Inside a robot's gearbox this shaft takes torque from a bronze worm wheel and passes it to a spur gear. Measure from the wheel's middle plane.

Two 6004 bearings, bore 20 mm and 12 wide, have their inner faces at -40 and +40. The wheel has a 22 mm bore with a keyway for a 6 mm key; its hub runs from -15.5 to +6.5, and a loose spacer fills the room up to the bearing at -40. The spur gear has 37 teeth of module 2, lies from 20.5 to 32.5, and turns on a parallel axis 54 mm away. To disengage, it slides 13 mm toward the wheel. So that they find their way back into mesh, its teeth are pointed at the end away from the wheel; at the pitch circle their full flanks end at 30.4.

Peak torque is 37 N m, at up to 213 rpm, in grease. Forty are needed each year.

At 54 mm centres and module 2, the pinion has 17 teeth. Its root is only 29 mm across, too little for a bore and key on a useful shaft, so I cut it in one piece with the shaft.

The tooth force is 37 N m × 37/17 / 0.037 m, about 2,180 N. The pinion starts at 21 and the gear's full flanks end at 30.4, so they share 9.4 mm of face. That is some 380 MPa at the root, which calls for hard teeth: 16MnCr5, turned, hobbed, case-hardened, then ground on the journals.

The wheel's seat is 22 mm and the journal beyond it 20, so the wheel slides on freely up to a 26 mm shoulder. That shoulder cannot grow much: the disengaged gear's teeth come within 15 mm of this axis, leaving 2 mm. A 20 mm key loads the bronze keyway to about 96 MPa. The shaft is 104 mm long and ends flush with the bearings.

The part in FreeCAD (millimetres):

```python
"""Countershaft."""

import math
import FreeCAD as App
import Part
from FreeCAD import Vector

SIDES = (1, -1)  # left, right
BEARING = {"6000": (10, 15.1, 26, 8), "6001": (12, 17.1, 28, 8), "6004": (20, 27, 42, 12), "6005": (25, 32, 47, 12),
           "6201": (12, 18.4, 32, 10), "6202": (15, 21.4, 35, 11)}  # bore, inner ring, outside, width
SPUR_MODULE = 2
PINION_TEETH = 17
BACKLASH = 0.2
WORM_WHEEL = (66, 13)
WORM_WHEEL_HUB = (35, 22)
MESH_X = 21
PINION_W = 12
WHEEL_SEAT = 22
JOURNAL_X = 40
KEY = {6: (6, 3.5, 2.8), 8: (7, 4, 3.3)}
SHORT_KEY = (6, 20)
sin, cos = (lambda a, f=f: f(math.radians(a)) for f in (math.sin, math.cos))


def polar(r, angle):
    return Vector(r * cos(angle), r * sin(angle), 0)


def revolved(*points):
    """A turned body from its half section (radius, z); a third number chamfers that corner."""
    corners = [Vector(p[0], 0, p[1]) for p in points]
    section = []
    for i, p in enumerate(points):
        corner = corners[i]
        if len(p) == 3:
            for neighbour in (corners[i - 1], corners[(i + 1) % len(corners)]):
                section.append(corner + (neighbour - corner).normalize() * p[2])
        else:
            section.append(corner)
    face = Part.Face(Part.makePolygon(section + section[:1]))
    return face.revolve(Vector(0, 0, 0), Vector(0, 0, 1), 360)


def gear_outline(module, teeth):
    """Involute teeth of 20 degrees, the first on +x."""
    pitch = module * teeth / 2
    base, tip, root = pitch * cos(20), pitch + module, pitch - 1.25 * module
    involute = lambda a: math.tan(a) - a
    half = lambda r: math.degrees(math.pi / teeth / 2 - BACKLASH / pitch / 2 + involute(math.radians(20)) - involute(math.acos(min(base / r, 1))))
    radii = [max(base, root) + (tip - max(base, root)) * f for f in (0, 0.1, 0.3, 0.6, 1)]
    arc = lambda r, start, end: Part.Arc(polar(r, start), polar(r, (start + end) / 2), polar(r, end)).toShape()
    edges = []
    for a in (360 * k / teeth for k in range(teeth)):
        for way in SIDES:
            flank = Part.BSplineCurve()
            flank.interpolate([polar(r, a + way * half(r)) for r in radii])
            edges.append(flank.toShape())
            if base > root:
                edges.append(Part.makeLine(polar(root, a + way * half(base)), polar(base, a + way * half(base))))
        edges.append(arc(tip, a - half(tip), a + half(tip)))
        edges.append(arc(root, a + half(root), a + 360 / teeth - half(root)))
    return Part.Face(Part.Wire(Part.sortEdges(edges)[0]))


def key_seat(key, d, start):
    """A round-ended keyway on the +x side of a shaft."""
    width, length = key
    x, r = d / 2 - KEY[width][1], width / 2
    low, high = start + r, start + length - r
    slot = Part.Wire([
        Part.makeLine(Vector(x, r, low), Vector(x, r, high)),
        Part.Arc(Vector(x, r, high), Vector(x, 0, high + r), Vector(x, -r, high)).toShape(),
        Part.makeLine(Vector(x, -r, high), Vector(x, -r, low)),
        Part.Arc(Vector(x, -r, low), Vector(x, 0, low - r), Vector(x, r, low)).toShape(),
    ])
    return Part.Face(slot).extrude(Vector(d, 0, 0))


COUNTER_D, JOURNAL_W = BEARING["6004"][0], BEARING["6004"][3]
JOURNAL_END, JOURNAL_FIT = JOURNAL_X + JOURNAL_W, 0.014  # m5
WHEEL_FACE = WORM_WHEEL[1] / 2
WHEEL_BACK = WHEEL_FACE - WORM_WHEEL_HUB[1]
WHEEL_KEY_SEAT = (SHORT_KEY, WHEEL_SEAT, WHEEL_BACK + 1)


def countershaft_blank(pinion_r):
    j, shoulder, seat, back = (COUNTER_D + JOURNAL_FIT) / 2, COUNTER_D / 2 + 3, WHEEL_SEAT / 2 - 0.01, WHEEL_BACK + 0.5
    return revolved((0, -JOURNAL_END), (j, -JOURNAL_END, 1), (j, back), (seat, back, 0.3), (seat, WHEEL_FACE), (shoulder, WHEEL_FACE), (shoulder, MESH_X), (pinion_r, MESH_X), (pinion_r, MESH_X + PINION_W),
                    (shoulder, MESH_X + PINION_W), (shoulder, JOURNAL_X), (j, JOURNAL_X), (j, JOURNAL_END, 1), (0, JOURNAL_END))


pinion = gear_outline(SPUR_MODULE, PINION_TEETH).extrude(Vector(0, 0, PINION_W)).translated(Vector(0, 0, MESH_X))
part = countershaft_blank(14).fuse(pinion).removeSplitter()
part = part.cut(key_seat(*WHEEL_KEY_SEAT))

result = part.removeSplitter()
Part.show(result)
```
